- Ends a robot's forearm and joins it to the wrist's reducer and motor. 120 a year.
- Datum: the wrist's upright axis and the reducer's output face, z 0, up.
- Reducer, fitted from below: flange 133 mm across, seating at z 47; pilot 100 mm, up to z 62; 16 M5 screws on 123 mm.
- Motor adapter, fitted from above: 140 mm across, 12 mm thick, seating at z 76; spigot 70 x 10 mm with an O-ring; four M8 on 115 mm, at 45° to the arm.
- The motor's flange above it keeps within 133 mm across.
- Forearm: steel tube 120.65 mm wide, from z 11 to 93.5, welded on.
- The turning tool flange, 132 mm across, reaches up to z 5.
- Loads: 100 kg hanging below, 610 N m about the axis.
- The space above the reducer holds grease, which needs an outlet.

All the seats are round and share one axis, so the housing is turned from a round of S355, which welds well to the forearm.

It is 165 mm across and runs from z 6 to 102. That clears the turning flange by 1 mm and leaves 5 mm below the tube and 8 mm above it for the weld.

From below, a 135 mm bore passes the reducer's flange up to its seat, and a 100 mm bore centres it. From above, a 144 mm cup takes the adapter and the motor's foot. Between them a web 9 mm thick has the 70 mm bore for the spigot, whose O-ring shuts in the grease.

Welding pulls such a ring out of true, so the reducer's seat and the 100 and 70 mm bores keep stock until then and are finished afterwards. The adapter's seat needs it too, but the program's blank leaves none there: it must be turned to z 77 first, and faced to z 76 after welding. The 16 reducer threads are turned by half a pitch, so that the motor's threads, which come down from the other side, fall between them. A plugged M6 hole at z 64 lets old grease out.

The model, in CadQuery:

```python
"""Wrist housing."""

from math import cos, radians, sin, tan
import cadquery as cq

PITCH = {5: 0.8, 8: 1.25}
LEAD_IN = 0.8
ADAPTER_SPIGOT = (70, 10)
GREASE_ANGLE = 60
WELD_STOCK = 1

d = 165  # housing
low, high = 6, 102
seat = 76  # of the motor adapter
web = 9
cup_d = 144
case_d = 133  # reducer
pilot_d = 100
shoulder = 47
length = 62
case_circle, case_screw, case_count = 123, 5, 16
screw_circle = 115  # of the motor


def polar(r, angle):
    return r * cos(radians(angle)), r * sin(radians(angle))


def turned(profile):
    """Revolves (radius, z) corners about Z."""
    return cq.Workplane("XZ").polyline(profile).close().revolve(360, (0, 0), (0, 1))


def blind(d, circle, count, first, z, depth, way):
    """Tapped holes on a circle, from the face at z upward (way = 1) or downward (way = -1)."""
    # The drill that goes first.
    core = round(d - PITCH[d], 1)
    core_depth = depth + 3 * PITCH[d]
    tip = core_depth + core / 2 / tan(radians(59))
    hole = turned([
        (0, 0),
        (d / 2, 0),
        (d / 2, way * depth),
        (core / 2, way * depth),
        (core / 2, way * core_depth),
        (0, way * tip),
    ]).val()
    return (
        cq.Workplane("XY", origin=(0, 0, z))
        .polarArray(circle / 2, first, 360, count)
        .eachpoint(lambda loc: hole.moved(loc), True)
    )


r, skirt, pilot, spigot = d / 2, case_d / 2 + 1, pilot_d / 2, ADAPTER_SPIGOT[0] / 2
roof = seat - web
runout = min(length + 6, roof - 1)  # where the pilot ends

housing = turned([
    (skirt + LEAD_IN, low),
    (r - LEAD_IN, low),
    (r, low + LEAD_IN),
    (r, high - LEAD_IN),
    (r - LEAD_IN, high),
    (cup_d / 2, high),
    (cup_d / 2, seat),
    (spigot + 1, seat),
    (spigot, seat - 1.7),
    (spigot, roof),
    (pilot - WELD_STOCK, roof),
    (pilot - WELD_STOCK, runout),
    (pilot, runout),
    (pilot, shoulder + 1.7),
    (pilot + 1, shoulder),
    (skirt, shoulder),
    (skirt, low + LEAD_IN),
])

case_taps = blind(case_screw, case_circle, case_count, 180 / case_count, shoulder, 2 * case_screw, 1)
motor_taps = blind(8, screw_circle, 4, 45, seat, 12, -1)
grease_hole = (
    cq.Workplane(cq.Plane((*polar(r, GREASE_ANGLE), length + 2), (0, 0, 1), (*polar(-1, GREASE_ANGLE), 0)))
    .circle(6 / 2)
    .extrude((d - pilot_d) / 2 + 2)
)

result = housing.cut(case_taps).cut(motor_taps).cut(grease_hole)
```
